The two front casters of an 11 kg mower hang on one cross-beam that rocks 5° each way, so that all wheels stay on uneven ground. Its datum is the pivot: a lengthwise steel pin, 7.94 mm across, between two lugs 28.6 mm apart. The casters' upright stems, 7.94 mm thick, stand 125 mm to each side and turn in two 608 bearings each, with a 14.5 mm spacer between them. A housing with a flat floor 55 mm wide lies 17 mm above the pivot and may serve as the stop. Centring springs hook in 92 mm to each side, 36 mm above the pivot. One caster may carry 54 N, and an obstacle may push at its axle, 90 mm below the pivot, with 50 N. Mud and water reach everything. 30,000 beams a year.

Bending is mild: 54 N at each stem gives about 6 N m beside the pivot, an estimated 13 MPa where the section is weakest. Twist matters more, as 50 N at 90 mm turns an arm with 4.5 N m, and an open channel is soft against that. So each arm, 26 mm wide and 28.5 mm deep, is a channel open from below, with five diagonal ribs 2 mm thick that zigzag from wall to wall. Outer walls and top are 3.2 mm.

It is moulded in PA6-GF30, for stiffness.

Each end is a round boss with a bearing seat at top and bottom, as far apart as the depth allows. The seats are bored after moulding, 0.06 mm tight. That grip doesn't last in the wet: soaked PA6-GF30 grows by 0.3% or more, which widens a 22 mm seat by about 0.07 mm. The bearings then sit with slight play, and a collar below and a clip above, both on the stem, keep them against their shoulders.

The pivot tube is 28 mm long and leaves 0.3 mm to each lug. The top lies 2.5 mm under the housing's floor and meets its edge at 5°. Two upright eyes take the springs.

The part in CadQuery (millimetres):

```python
"""Caster beam. Its origin lies under the pivot."""

import math
import cadquery as cq

WALL = 3.2
LEAST_DRAFT = 0.6
SEAT_608 = 10.97
CASTER_Y = 125
BEAM_Z0 = 116
BEAM_Z1 = 144.5
BEAM_W = 28
PIVOT_Z = 130
BEAM_HOLLOW = (8, CASTER_Y - 10)  # each arm is open from below between these
BRACES, BRACE_FROM, BRACE_PITCH, BRACE_T = 5, 14, 19, 2  # diagonal ribs in it keep it from twisting
SPRING_Z = 166
SPRING_TO = 92


def tan(degrees):
    return math.tan(math.radians(degrees))


def section(corners, r, inset, z):
    """The outline at height z of a convex polygon with round corners, moved inward by inset."""
    p = [cq.Vector(x, y, z) for x, y in corners]
    hand = math.copysign(1, (p[1] - p[0]).cross(p[2] - p[1]).z)
    r -= inset
    edges, ends = [], []
    for k in range(len(p)):
        a, b = (p[k] - p[k - 1]).normalized(), (p[(k + 1) % len(p)] - p[k]).normalized()
        at = p[k] + cq.Vector(-a.y - b.y, a.x + b.x, 0) * (hand * inset / (1 + a.dot(b)))
        half_turn = math.acos(a.dot(b)) / 2
        reach = r * math.tan(half_turn)
        mid = at + (b - a).normalized() * (r * (1 / math.cos(half_turn) - 1))
        ends.append((at - a * reach, mid, at + b * reach))
    for (start, mid, end), following in zip(ends, ends[1:] + ends[:1]):
        edges.append(cq.Edge.makeThreePointArc(start, mid, end))
        edges.append(cq.Edge.makeLine(end, following[0]))
    return cq.Wire.assembleEdges(edges)


def prism(corners, r, z0, z1, inset=0.0, draft=1.0):
    """A rounded polygon extended from z0 to z1, narrowing by its draft on the way."""
    low = section(corners, r, inset, z0)
    high = section(corners, r, inset + abs(z1 - z0) * tan(draft), z1)
    return cq.Workplane(obj=cq.Solid.makeLoft([low, high], True))


def peg(d, z0, z1, draft):
    """A round boss at the caster that is d across at z0 and narrows toward z1."""
    high = z1 - z0
    return cq.Workplane(obj=cq.Solid.makeCone(
        d / 2, d / 2 - high * tan(draft), high, cq.Vector(0, CASTER_Y, z0), cq.Vector(0, 0, 1)))


def beam_pockets():
    """The corners (x, y) of the pockets in one arm, to the middle of the ribs that zigzag from the pivot to the bearings' boss."""
    reach = BEAM_W / 2 - 1 - WALL + BRACE_T / 2
    zigzag = [(reach * (-1) ** k, BRACE_FROM + k * BRACE_PITCH) for k in range(BRACES + 1)]
    start, end = BEAM_HOLLOW
    first = [(-reach, start), (reach, start), *zigzag[:2]]
    last = [*zigzag[-2:], (zigzag[-1][0], end), (zigzag[-2][0], end)]
    return [first, *[zigzag[k:k + 3] for k in range(BRACES - 1)], last]


w = BEAM_W / 2
beam = (
    cq.Workplane("XY", origin=(0, 0, BEAM_Z0))
    .rect(BEAM_W - 2, 2 * CASTER_Y - 10)
    .extrude(BEAM_Z1 - BEAM_Z0, taper=1)
)
end = peg(BEAM_W + 1, BEAM_Z0, BEAM_Z1, 1)
beam = beam.union(end).union(end.mirror("XZ"))

boss = peg(BEAM_W - 0.6, BEAM_Z0, BEAM_Z1, -1)
for corners in beam_pockets():
    pocket = prism(corners, 2.5, BEAM_Z0, BEAM_Z1 - WALL, BRACE_T / 2, LEAST_DRAFT).cut(boss)
    beam = beam.cut(pocket).cut(pocket.mirror("XZ"))

# the pivot
slot = (
    cq.Workplane("XY", origin=(0, 0, BEAM_Z0))
    .rect(BEAM_W + 2, 12.4)
    .extrude(PIVOT_Z - BEAM_Z0, taper=1)
)
x = w - 1 - WALL
top_pocket = prism([(-x, -6), (x, -6), (x, 6), (-x, 6)], 2, BEAM_Z1, PIVOT_Z + 5)
pivot = cq.Workplane("YZ", origin=(-w, 0, PIVOT_Z))
beam = (
    beam.cut(slot)
    .cut(top_pocket)
    .union(pivot.circle(14.4 / 2).extrude(BEAM_W))
    .cut(pivot.circle(8.2 / 2).extrude(BEAM_W))
)

# seats for two 608 bearings
seats = (
    cq.Workplane("XZ")
    .polyline([
        (0, BEAM_Z0), (11.4, BEAM_Z0), (SEAT_608, BEAM_Z0 + 1.5), (SEAT_608, BEAM_Z0 + 7),
        (9.9, BEAM_Z0 + 7), (10.1, BEAM_Z1 - 7),
        (SEAT_608, BEAM_Z1 - 7), (SEAT_608, BEAM_Z1 - 1.5), (11.4, BEAM_Z1), (0, BEAM_Z1),
    ])
    .close()
    .revolve(360, (0, 0, 0), (0, 1, 0))
)
for side in (1, -1):
    beam = beam.cut(seats.translate((0, side * CASTER_Y, 0)))

# eyes for the centring springs
eye = (
    cq.Workplane("YZ", origin=(-1.5, 0, 0))
    .polyline([
        (SPRING_TO - 16, BEAM_Z1 - 1), (SPRING_TO + 9, BEAM_Z1 - 1), (SPRING_TO + 8, SPRING_Z + 4),
        (SPRING_TO - 4, SPRING_Z + 4), (SPRING_TO - 4, SPRING_Z - 4), (SPRING_TO, SPRING_Z - 4.3),
        (SPRING_TO, SPRING_Z - 9),
    ])
    .close()
    .extrude(3)
    .edges("|X and >Z")
    .fillet(2)
    .cut(cq.Workplane("YZ", origin=(-2, SPRING_TO + 2, SPRING_Z)).circle(3 / 2).extrude(4))
)
beam = beam.union(eye).union(eye.mirror("XZ"))

result = beam
```
